Closes the left drive pod of a toy rover and keeps its wheel slider in. Millimetres: x rearward from mid-wheelbase, h above floor, w outboard from the centre plane; points are (x, h).

- Pod edge: arcs R40.7 about (-34, 56) and R23 about (53.5, 40), tangent on top; flat sole from (-53.7, 20.4), that corner R14. Joint w 90.7 to x 6, w 79.5 from x 16.
- Pod: pilots (-46, 57), (-50.5, 24.2); 2.8 holes (-30, 87), (23, 68).
- Slider: face w 90.6, lower edge h 28, prising outward with 62 N. Its 8.3 boss at (-53.5, 36) moves 5 forward, 1 back.
- Front wheel on that boss: R35.3 from w 94.7, hollow inside R31.8 round its hub to w 99.9.
- Screws: 2.6 x 8 tapping, pan heads 4.9 x 2.2.
- Rear wheel: (53.5, 36), R35.3 from w 93.5.
- Belt: from w 105.3.
- Gearbox: 9.6 snout (53.5, 36); 5.4 bosses with pilots to w 88.5 at (30.5, 27.5), (30.5, 44.5).
- Deck: 4.6 holes in the top joint, x 30.8 and 40.6.
- 100,000 yearly.

The wheels decide the outer face. It lies at w 102 in front, 3.3 mm inside the belt, and steps in to w 90 by x 18, just ahead of the rear wheel's flange. For the front wheel I sink a well of 39.5 mm radius to w 92.7, which leaves 2 mm behind the flange. The screw heads on its floor stand 2.2 mm high, inside the hollow of the wheel.

The well's 2 mm floor also keeps the slider in, with 0.1 mm of play. The 62 N acts at h 28, so the screw at h 24.2 holds the floor down only 3.8 mm away. A 15.2 x 9.2 mm slot passes the boss over its whole travel.

At the rear, a 10 mm hole locates the gearbox snout, and two coned sockets 1 mm deep seat its bosses. Two pegs line up the joint before the four screws go in. It is moulded in ABS with 2.5 mm walls and 3 mm chamfers.

The part in CadQuery (millimetres):

```python
"""Left pod cover, drawn in the side view: x as in the brief, y is h and z is w."""

from math import acos, atan2, cos, degrees, hypot, radians, sin, sqrt, tan
import cadquery as cq

WALL, DRAFT = 2.5, 0.7
LEFT, RIGHT = -1, 1
SIDES = (LEFT, RIGHT)
WHEELBASE, AXLE_Z = 107, 36
FRONT_X, REAR_X = -WHEELBASE / 2, WHEELBASE / 2
BARREL_X = -34
SEAM_Z = 56
POD_FRONT_R, POD_REAR, POD_REAR_R = 40.7, (REAR_X, 40), 23
POD_SEAM = [(6, 90.7), (16, 79.5)]
POD_FACE = [(4.5, 102), (18, 90)]
POD_CHAMFER, POD_BEVEL, POD_SOLE = 3, [(20.5, 91.7), (27.5, 102)], -119
WELL, WELL_R = (FRONT_X + 1, AXLE_Z), 39.5
DECK_HOLES, DECK_HOLE_R = (30.8, 40.6), 2.3
COVER_SCREWS = [(-46, 57), (-50.5, 24.2)]  # the lower one holds the cover down where the loaded slider prises at it
COVER_PEGS = [(-30, 87), (23, 68)]
COVER_RIBS = [(-42, 84), (-18, 76), (-6, 70)]
WELL_W = POD_SEAM[0][1] + 2
SLIDER_BOSS_R = 4.2
SLIDE_RANGE = (-5, 1)
LID_BOSSES, LID_SOCKET = [(-23, s * 8.5) for s in SIDES], 1
SNOUT_R = 4.8
CLEAR = 1.45
BOSS = 2.7


def polar(r, angle, centre=(0, 0)):
    return centre[0] + r * cos(radians(angle)), centre[1] + r * sin(radians(angle))


def lean(height, draft=DRAFT):
    return abs(height) * tan(radians(draft))


def post(spots, root, tip, r, draft=DRAFT):
    """Round posts or core holes along z: radius r at the tip, wider at the root by the draft."""
    places = cq.Workplane("XY", origin=(0, 0, root)).pushPoints(spots)
    if not draft:
        return places.circle(r).extrude(tip - root)
    wide, height = r + lean(tip - root, draft), abs(tip - root)
    cone = cq.Solid.makeCone(wide, r, height, dir=cq.Vector(0, 0, tip - root))
    return places.eachpoint(lambda loc: cone.moved(loc), True)


def rib(spots, root, tip, length, width, draft=DRAFT):
    """Oblong ribs along z: length by width at the tip, larger at the root by the draft."""
    more = lean(tip - root, draft)
    block = (
        cq.Workplane("XY")
        .rect(length + 2 * more, width + 2 * more)
        .workplane(offset=tip - root)
        .rect(length, width)
        .loft(ruled=True)
        .val()
    )
    return (
        cq.Workplane("XY", origin=(0, 0, root))
        .pushPoints(spots)
        .eachpoint(lambda loc: block.moved(loc), True)
    )


def pod_slope():
    """The angle of the upward normal of the pod's straight back."""
    dx, dy = POD_REAR[0] - BARREL_X, POD_REAR[1] - SEAM_Z
    return degrees(atan2(dy, dx) + acos((POD_FRONT_R - POD_REAR_R) / hypot(dx, dy)))


def pod_outline(inset=0):
    """A wide arc in front and one round the gearbox, joined by a sloping back and a flat sole."""
    up = pod_slope()
    front = lambda angle: polar(POD_FRONT_R, angle, (BARREL_X, SEAM_Z))
    rear = lambda angle: polar(POD_REAR_R, angle, POD_REAR)
    toe_x, toe_y = front(POD_SOLE)[0] - POD_REAR[0], front(POD_SOLE)[1] - POD_REAR[1]
    down = degrees(atan2(toe_y, toe_x) + acos(POD_REAR_R / hypot(toe_x, toe_y)))
    wire = (
        cq.Workplane("XY", origin=(0, 0, POD_SEAM[1][1]))
        .moveTo(*front(up))
        .threePointArc(front(180), front(POD_SOLE))
        .lineTo(*rear(down))
        .threePointArc(rear(0), rear(up))
        .close()
        .val()
    )
    wire = wire.fillet2D(14, [min(wire.Vertices(), key=lambda v: v.X)])
    return wire.offset2D(-inset)[0] if inset else wire


def jog(step, shift=0):
    """All that lies outboard of a face that steps inward towards the rear."""
    (x0, w0), (x1, w1) = step
    slant = shift * tan(atan2(w0 - w1, x1 - x0) / 2)
    far = 140
    plan = [(-120, w0 + shift), (x0 + slant, w0 + shift), (x1 + slant, w1 + shift), (120, w1 + shift), (120, far), (-120, far)]
    return cq.Workplane("XZ", origin=(0, 130, 0)).polyline(plan).close().extrude(150)


def cover_body(inset=0):
    """The outer half of a pod as a solid: chamfered all round, bevelled below, and sunk for the front wheel."""
    (z0, w0), (z1, w1) = POD_BEVEL
    shift = inset * sqrt(2)
    body = (
        cq.Workplane("XY")
        .add(pod_outline(inset))
        .toPending()
        .extrude(POD_FACE[0][1] + 1 - POD_SEAM[1][1], taper=DRAFT)
        .cut(jog(POD_FACE, -inset))
    )

    def on_rim(edge):
        box = edge.BoundingBox()
        return box.zmin > POD_SEAM[1][1] + 1 and box.xlen > 1

    body = body.edges().filter(on_rim).chamfer(POD_CHAMFER - 0.6 * inset)
    bevel = (
        cq.Workplane("YZ", origin=(-100, 0, 0))
        .polyline([(2 * z0 - z1 + shift, 2 * w0 - w1), (2 * z1 - z0 + shift, 2 * w1 - w0), (0, 2 * w1 - w0)])
        .close()
        .extrude(200)
    )
    well = post([WELL], POD_FACE[0][1] + 1, WELL_W - min(inset, 2), WELL_R + inset, 2)
    return body.cut(bevel).cut(well)


seam, rear_face = POD_SEAM[0][1], POD_FACE[1][1]
sockets = [(REAR_X + x, AXLE_Z + y) for x, y in LID_BOSSES]

cover = cover_body().cut(cover_body(WALL)).intersect(jog(POD_SEAM))
for spot, joint, face in zip(COVER_PEGS, (seam, POD_SEAM[1][1]), (POD_FACE[0][1], rear_face)):
    cover = cover.union(post([spot], face - 1, joint, 1.9))
    cover = cover.union(post([spot], joint, joint - 3.5, 1.2))
cover = cover.union(rib(COVER_RIBS, POD_FACE[0][1] - 1, seam + 2, 1.4, 10))

slot_width = 2 * SLIDER_BOSS_R + 0.8
slot = (
    cq.Workplane("XY", origin=(FRONT_X + sum(SLIDE_RANGE) / 2, AXLE_Z, seam))
    .slot2D(SLIDE_RANGE[1] - SLIDE_RANGE[0] + slot_width, slot_width)
    .extrude(WELL_W - seam)
)
cover = cover.cut(slot).cut(post(COVER_SCREWS, seam, WELL_W, CLEAR, 0))

# A hole for the shaft, with a lead-in at its mouth.
mouth = rear_face - WALL
cover = cover.cut(post([(REAR_X, AXLE_Z)], mouth, rear_face, SNOUT_R + 0.2, 0))
cover = cover.cut(post([(REAR_X, AXLE_Z)], mouth, mouth + 0.35, SNOUT_R + 0.2, 40))

cover = cover.cut(post(sockets, mouth, mouth + LID_SOCKET, BOSS + 0.1, 35))
cover = cover.cut(post(sockets, mouth, rear_face, CLEAR, 0))

# Two holes on the seam of the sloping back take the pegs of the cargo deck.
up = pod_slope()
(nx, ny), (tx, ty) = polar(1, up), polar(POD_FRONT_R, up)
for x in DECK_HOLES:
    z = SEAM_Z + ty - (x - BARREL_X - tx) * nx / ny
    deck_hole = (
        cq.Workplane(cq.Plane(origin=(x, z, POD_SEAM[1][1]), xDir=(0, 0, 1), normal=(nx, ny, 0)))
        .circle(DECK_HOLE_R)
        .extrude(WALL + 0.8, both=True)
    )
    cover = cover.cut(deck_hole)

result = cover
```
